All mains parts of a bench instrument go on one removable carrier behind its back wall, so that they can be wired and tested outside the case.

Take x from the case's left end, seen from behind, and z from the bench. The wall has a window from x = 12 to 57 and z = 29.5 to 73.5, and 4.5 mm holes for rear M4 screws at x = 15 and 149, z = 24 and 78.

Reached through the window:
- rocker switch, cut-out 19.2 × 13 mm
- voltage selector, hole 12.7 mm with flats 11.7 apart
- cord grip, hole 12 mm with flats 10.8 apart

Inside only:
- transformer, 560 g, M4 feet 72 mm apart, 84 mm long overall
- fuse holder, one M4
- earth lead, M4

The carrier must be earthed and close the window completely. Room: x = 4 to 160, z = 16 to 88. We build 400 a year.

An earthed carrier has to be metal, and the transformer wants a stiff one. I use 2 mm DC01 steel, laser cut, flat and powder coated.

At 148 × 68 mm it spans the four screw positions and overlaps the window on every side, by 4 mm at the least. The switch sits at the top of the window, at (34, 63), with cord and selector side by side below it at z = 40. The switch's cut-out is 19.4 mm long, which leaves play for the coating. The flats in the two round holes stop the cord grip and the selector from turning.

The transformer goes beside the window, on studs at x = 67 and 139, with the fuse on a third stud at (45, 25) and earth at (130, 77). The studs press into 4 mm holes and end flush, so the panel lies flat against the wall. Clinch nuts in 5.4 mm holes take the rear screws.

Powder all over would insulate the earth lead's terminal from the panel. So a pad 10 mm across round the earth stud is masked on the inner face before coating, and stays bare under the terminal's 8 mm ring. Studs and clinch nuts are pressed in before coating too, and their threads are masked with it.

The model, in OpenSCAD:

```openscad
// Mains panel, seen from behind: x as in the brief, y is the brief's z (height from the bench).
// z = 0 is the face that lies against the wall; the thickness runs into the case, toward -z.

$fn = 96;

PLATE_T = 2;
CLINCH_D = 5.4;
STUD_D = 4;
PANEL_AT = [82, 52];
PANEL = [148, 68];
PANEL_R = 2;
PANEL_SCREWS = [for (x = [15, 149], z = [24, 78]) [x, z]];
ROCKER = [34, 63];
ROCKER_CUT = [19.4, 13];
SELECTOR = [47.5, 40];
SELECTOR_HOLE = 12.7;
SELECTOR_FLATS = 11.7;
CORD = [20.5, 40];
CORD_HOLE = 12;
CORD_FLATS = 10.8;
TRANSFORMER = [103, 45];
TRANSFORMER_FEET = 72;
FUSE = [45, 25];
PANEL_EARTH = [130, 77];  // masked before coating: a bare pad 10 mm across on the inner face
PANEL_STUDS = [
    for (side = [-1, 1]) TRANSFORMER + [side * TRANSFORMER_FEET / 2, 0],
    FUSE
];

module double_dee(across, flats) {
    intersection() {
        circle(d = across);
        square([flats, across + 1], center = true);
    }
}

module panel() {
    translate([0, 0, -PLATE_T])
        linear_extrude(PLATE_T)
            difference() {
                translate(PANEL_AT)
                    offset(r = PANEL_R)
                        square(PANEL - 2 * [PANEL_R, PANEL_R], center = true);
                translate(ROCKER)
                    square(ROCKER_CUT, center = true);
                translate(SELECTOR)
                    double_dee(SELECTOR_HOLE, SELECTOR_FLATS);
                translate(CORD)
                    double_dee(CORD_HOLE, CORD_FLATS);
                for (at = PANEL_SCREWS)
                    translate(at)
                        circle(d = CLINCH_D);
                for (at = concat(PANEL_STUDS, [PANEL_EARTH]))
                    translate(at)
                        circle(d = STUD_D);
            }
}

panel();
```
